A 53 kg spraying drone stands on two of these, one along each side, and lands on rough, wet ground at up to three times its weight, so 780 N on each. Measure from the middle of the craft and from the centreline of the part where it rests on the ground. Both clamps lie in a plane that leans 7 degrees in towards the body, and heights are taken along it. The body holds the part in two clamps, one 207 mm ahead and 398 mm up, the other 230 mm behind and 492 mm up. At both, the part must run 12 degrees off vertical, the upper ends leaning towards each other. Each clamp has two M5 screws, 40 mm apart along the part, which pass through it fore and aft, square to its run. An aluminium liner, 18.9 mm outside, 14 mm inside and 110 mm long, is bonded into each upper end, flush with it, so that the screws don't crush the part. A cross tube is clamped to the rear upright about 217 mm up. We need 40,000 a year.

One bent tube makes both uprights and the runner, with no joint to work loose. I use 22 × 1.5 mm 6061, bent soft, then aged, drilled and powder coated. All four bends lie in one plane and share a 66 mm radius, three tube diameters, so one bending die does them all.

Between the feet the runner arches up 45 mm, so the skid rests on two definite points and not on whatever stone lies in the middle. The feet touch 210 mm ahead and 253 mm behind, nearly below the clamps, which keeps the fore-and-aft moment there small. The front foot is nearer the middle and takes more of the load: 780 N × 253 / 463 = 426 N. The worst lever is at the outside of the foot bend: 426 N × 66 mm / 464 mm³ = 61 MPa, a modest stress for aged 6061.

The tube runs 31 mm past the middle of each clamp. The 5.5 mm screw holes go through both walls.

CAD program (CadQuery, mm):

```python
"""Skid, drawn flat in XY: x runs aft from the middle of the craft, y up the leaning plane from the tube's centreline at the feet."""

import math
import cadquery as cq

M5_CLEAR = 5.5
SKID_D = 22
SKID_WALL = 1.5
SKID_R = 66
FEET_Y, LEG_L, LEG_RAKE, ARCH_H, ARCH_SLOPE = (-210, 253), (356, 452), 12, 45, 18
LEG_CLAMP_AT = 31
LEG_BOLTS = [(0, -20), (0, 20)]


def sin(angle):
    return math.sin(math.radians(angle))


def cos(angle):
    return math.cos(math.radians(angle))


def on_leg(end, up):
    """In a skid's coordinates, so far up a leg from its bend: y along the leg, z away from the frame."""
    out = 2 * end - 1
    normal = cq.Vector(out * cos(LEG_RAKE), sin(LEG_RAKE), 0)
    along = cq.Vector(-out * sin(LEG_RAKE), cos(LEG_RAKE), 0)
    origin = cq.Vector(FEET_Y[end], SKID_R, 0) + normal * SKID_R + along * up
    return cq.Plane(origin, along.cross(normal), normal)


LEG_SEATS = [on_leg(end, LEG_L[end] - LEG_CLAMP_AT) for end in (0, 1)]


def skid_runs():
    """From the top of the front leg: each straight and the bend that follows it."""
    ramp = (ARCH_H - 2 * SKID_R * (1 - cos(ARCH_SLOPE))) / sin(ARCH_SLOPE)
    crown = FEET_Y[1] - FEET_Y[0] - 2 * (ramp * cos(ARCH_SLOPE) + 2 * SKID_R * sin(ARCH_SLOPE))
    foot = 90 + LEG_RAKE + ARCH_SLOPE
    return [(LEG_L[0], foot), (ramp, -ARCH_SLOPE), (crown, -ARCH_SLOPE), (ramp, foot), (LEG_L[1], 0)]


top = on_leg(0, LEG_L[0])
path = cq.Workplane("XY").moveTo(top.origin.x, top.origin.y)
heading = 270 - LEG_RAKE
for length, angle in skid_runs():
    path = path.polarLine(length, heading)
    if angle:
        chord, toward = 2 * SKID_R * sin(abs(angle) / 2), heading + angle / 2
        path = path.tangentArcPoint((chord * cos(toward), chord * sin(toward)))
        heading += angle

skid = (
    cq.Workplane(cq.Plane(top.origin, (0, 0, 1), top.yDir * -1))
    .circle(SKID_D / 2)
    .circle(SKID_D / 2 - SKID_WALL)
    .sweep(path.wire())
)
for seat in LEG_SEATS:
    skid = skid.cut(cq.Workplane(seat).pushPoints(LEG_BOLTS).circle(M5_CLEAR / 2).extrude(SKID_D, both=True))

result = skid
```
